A carrier holds a ski boot shell between two cradles that slide on a flat beam. For each sole length, a gauge fixed between them sets their distance. This one is for 350 mm soles.

Origin: the beam's centre, on its top face.
1. The cradles' inner faces must stop 222 mm apart, within 0.3.
2. The beam has two M5 threads, through its 12 mm, at (-32, 25) and (32, -25).
3. The sole passes 14 mm above the beam and may touch neither gauge nor screws.
4. The cradles are 88 mm wide; stay within that.
5. A robot with a 5 kg limit carries it all, and the rest takes about 4.2 kg, so weight counts.
6. Thirty a year, changed with a hex key.

A gauge needs two true ends and little between them. I rout it from 12 mm 6061-T6 plate, 221.8 x 76, which leaves 0.1 mm at each cradle and 2 mm under the sole.

Solid, it would weigh 0.55 kg. Three round windows of 56 mm, 64 apart, take out 7,390 x 12 mm³, or 0.24 kg. Webs of 8 mm stay between them and 10 mm along the sides, ample for a part that is only pushed from its ends.

The two screws sit diagonally, in the corners that the round windows leave. Their counterbores are 10 wide and 6 deep, which sinks the 5 mm heads below the surface. An M5 x 16 then has 10 mm in the beam. The plate is anodised.

CAD program (build123d, mm):

```python
"""Sole plate. The gauge that the cradles are set against: one length for each size of sole, all on the same two screws."""

from typing import NamedTuple
from build123d import *

DOWN = (Align.CENTER, Align.CENTER, Align.MAX)
PITCH = {3: 0.5, 4: 0.7, 5: 0.8, 6: 1, 8: 1.25, 10: 1.5, 12: 1.75, 16: 2, 22: 1.5}
CORE = {3: 2.5, 4: 3.3, 5: 4.2, 6: 5, 8: 6.8, 10: 8.5, 12: 10.2, 16: 14}
CLEAR = {3: 3.4, 4: 4.5, 5: 5.5, 6: 6.6, 8: 9, 10: 11, 12: 13.5}
BEAM_T = 12
SOLE_Z = 26
SOLE_W = 69
SHELL_HALF = 175
CRADLE_X = 111


class Holes(NamedTuple):
    """Like holes. Each place lies in the mouth, its z pointing out of the piece."""
    places: list
    d: float
    depth: float
    thread: float = 0  # tapped length; d is then the thread's size
    sink: float = 0  # countersink, across
    seat: tuple = ()  # counterbore: across, deep
    reamed: bool = False
    through: bool = False
    fine: float = 0  # the pitch, if it isn't the coarse one

    pitch = property(lambda s: s.fine or PITCH[s.d])
    core = property(lambda s: s.d - s.fine if s.fine else CORE[s.d])


def bore(*patterns, lead=0.3):
    for h in patterns:
        with Locations(*(p * Pos(0, 0, lead) for p in h.places)):
            Cylinder((h.core if h.thread else h.d) / 2, h.depth + lead, align=DOWN, mode=Mode.SUBTRACT)
            if h.thread:
                Cylinder(h.d / 2, h.thread + lead, align=DOWN, mode=Mode.SUBTRACT)
            if h.sink:
                Cone(h.d / 4, h.sink / 2 + lead, h.sink / 2 + lead - h.d / 4, align=DOWN, mode=Mode.SUBTRACT)
            if h.seat:
                Cylinder(h.seat[0] / 2, h.seat[1] + lead, align=DOWN, mode=Mode.SUBTRACT)


SOLE_SCREWS = [(-32, 25), (32, -25)]
SOLE_PLATE_T = SOLE_Z - BEAM_T - 2
SOLE_PLATE_HOLES = Holes([Pos(x, y, SOLE_PLATE_T) for x, y in SOLE_SCREWS], CLEAR[5], SOLE_PLATE_T, seat=(10, 6))


def setting(sole):
    """How far each cradle stands inward for this length of sole."""
    return SHELL_HALF - sole / 2


sole = 2 * SHELL_HALF

half = CRADLE_X - setting(sole)
window = min(28, (half - 15) / 3)
with BuildPart() as plate:
    with BuildSketch():
        RectangleRounded(2 * half - 0.2, SOLE_W + 7, 2)
        with GridLocations(2 * window + 8, 0, 3, 1):
            Circle(window, mode=Mode.SUBTRACT)
    extrude(amount=SOLE_PLATE_T)
    bore(SOLE_PLATE_HOLES)

result = plate.part
```
